- Closes the back of a small Wi-Fi camera's case and clamps the circuit board inside.
- Datum: the centre of the case's back plane; x and y across it, z toward the lens, in mm.
- Case opening: 42.8 × 27.8, corner radius 1.4.
- Board: 40 × 25, its back at z = 6.2. In front of it the case has four bosses for 2.2 × 9.5 tapping screws at (±17, ±9.5), from z = 7.4 to about 12.9. Screw heads are 4.2 across and 1.8 high and must lie below the back plane.
- Lead socket on the board: 9.9 × 4.5, centred at (7, −7.5), its mouth at z = 0.2.
- A radio can, 17.6 × 15.8, centred at (−4, 3.5), stands back to z = 3.1. The camera gives off 1.2 W.
- 4,000 a year; moulds open straight.

The same four screws can close the case and hold the board if the lid reaches the board. So four posts rise from a 1.5 mm ABS plate to z = 6.2 and clamp it against the case's bosses.

The screw heads sink into pockets 2.6 mm deep, 0.8 mm under the back. From there a 9.5 mm screw reaches z = 12.1 and holds 4.7 mm of the boss without touching its end. The posts are 7 mm wide round the pockets and about 5 mm above them.

The plate measures 42.5 × 27.5 mm, 0.15 mm clear on each side, and its edge tapers by 3° so that it drops in.

A window of 11.5 × 6 mm leaves about 0.8 mm round the lead socket. Five slots, 1.6 × 11 mm, let the heat out: four behind the radio can and one beside it. The plate stays 1.6 mm off that can. Every opening runs along the pull, so the mould needs no slides.

The part in CadQuery (millimetres):

```python
"""Camera lid."""

import cadquery as cq

SIDES = (1, -1)
TAPPING_CLEAR = 2.6
CASE = (46, 31)
CASE_R = 3
CASE_WALL = 1.6
CASE_SCREWS, CASE_BOSS_D = (34, 19), 4.4
MODULE_BACK = 6.2
LID_T, LID_PLAY, LID_SEAT, LID_POST_D = 1.5, 0.15, 2.6, 7
MODULE_SOCKET, LID_WINDOW, LID_VENTS = (7, -7.5), (11.5, 6), (5, 3.5, (1.6, 11))
LID_TAPER = 3


def row(ways, pitch, y=0):
    return [((k - (ways - 1) / 2) * pitch, y) for k in range(ways)]


CASE_INSIDE = (CASE[0] - 2 * CASE_WALL, CASE[1] - 2 * CASE_WALL)
CASE_SCREW_PLACES = [(a * CASE_SCREWS[0] / 2, b * CASE_SCREWS[1] / 2) for a in SIDES for b in SIDES]


def screw_cones(r1, r2, height, z=0):
    cone = cq.Solid.makeCone(r1, r2, height)
    return cq.Workplane("XY", origin=(0, 0, z)).pushPoints(CASE_SCREW_PLACES).eachpoint(lambda loc: cone.moved(loc))


count, pitch, vent = LID_VENTS
plate = (
    cq.Sketch()
    .rect(CASE_INSIDE[0] - 2 * LID_PLAY, CASE_INSIDE[1] - 2 * LID_PLAY)
    .vertices()
    .fillet(CASE_R - CASE_WALL)
)
window = cq.Sketch().push([MODULE_SOCKET]).rect(*LID_WINDOW).reset().vertices().fillet(0.5)

# the openings widen upwards as the rim narrows
lid = cq.Workplane("XY").placeSketch(plate).extrude(LID_T, taper=LID_TAPER)
lid = lid.cut(cq.Workplane("XY").placeSketch(window).extrude(LID_T, taper=-LID_TAPER))
lid = lid.cut(
    cq.Workplane("XY")
    .pushPoints(row(count, pitch, 4))
    .slot2D(vent[1], vent[0], 90)
    .extrude(LID_T, taper=-LID_TAPER)
)

lid = (
    lid.union(screw_cones(LID_POST_D / 2, LID_POST_D / 2 - 0.1, LID_SEAT + 1.2 - LID_T, LID_T))
    .union(screw_cones(CASE_BOSS_D / 2 + 0.5, CASE_BOSS_D / 2 + 0.3, MODULE_BACK - LID_T, LID_T))
    .cut(screw_cones(2.35, 2.25, LID_SEAT))
    .cut(screw_cones(TAPPING_CLEAR / 2 - 0.05, TAPPING_CLEAR / 2 + 0.05, MODULE_BACK))
)

result = lid
```
